The toothed belt in a robot's wrist is tightened by pulling its motor plate away from the driven pulley, and this piece is what the pull reacts against. It stands on a flat floor with two M4 threads 48 mm apart, and bridges a 27 mm wide opening in the floor between them; measured from the line through the threads, the plate's upright lug, with an M4 thread 16 mm above the floor, comes as near as 7.5 mm on the motor's side, the edge of the 6 mm thick plate under it as near as 7 mm, and a 10 mm high wall curves round the other side at 55 mm radius from a centre 39 mm toward the motor. The pull is 200 N, the closed cover leaves 32 mm of height, and 300 are made a year.

This is a small bar that stands across the pull: 58 mm long, 10 mm thick and 21 mm high, with rounded corners that stay inside the curved wall. It leaves 2.5 mm to the lug at its nearest, and 2 mm to the plate's edge. Its two ends bear on the floor on both sides of the opening.

A 4.5 mm cross hole, 16 mm up, takes the tension screw in line with the lug's thread. At that height the screw's 7 mm head clears the 10 mm wall by 2.5 mm, so a key reaches it from outside once the cover is off.

The pull tries to tip the block: 200 N × 16 mm over the 5 mm from its screws to its heel gives 640 N, or 320 N for each M4 screw, a small part of their preload. Their heads are sunk 8 mm.

Milled from 6061 bar, it needs only a few short cuts. A casting or a folded bracket would still need the same holes.

The model, in OpenSCAD:

```openscad
// Tension block.

$fn = 96;
eps = 0.01;

// M4 screws
clearance = 4.5;
sunk_d = 8;

block = [10, 58, 21];
corner_r = 4;

BLOCK_SPOTS = [[0, -24], [0, 24]];
sunk = 8;

TENSION_Z = 16;

module oblong(x, y, r) {
    offset(r = r)
        square([x - 2 * r, y - 2 * r], center = true);
}

// Drilled down from the origin. sunk: depth of a counterbore.
module screw_hole(depth, sunk = 0) {
    translate([0, 0, -depth])
        cylinder(d = clearance, h = depth + eps);
    if (sunk > 0)
        translate([0, 0, -sunk])
            cylinder(d = sunk_d, h = sunk + eps);
}

difference() {
    linear_extrude(block.z)
        oblong(block.x, block.y, corner_r);

    // screws
    for (spot = BLOCK_SPOTS)
        translate([spot.x, spot.y, block.z])
            screw_hole(block.z + 1, sunk);

    // tension screw
    translate([block.x / 2, 0, TENSION_Z])
        rotate([0, 90, 0])
            screw_hole(block.x + 1);
}
```
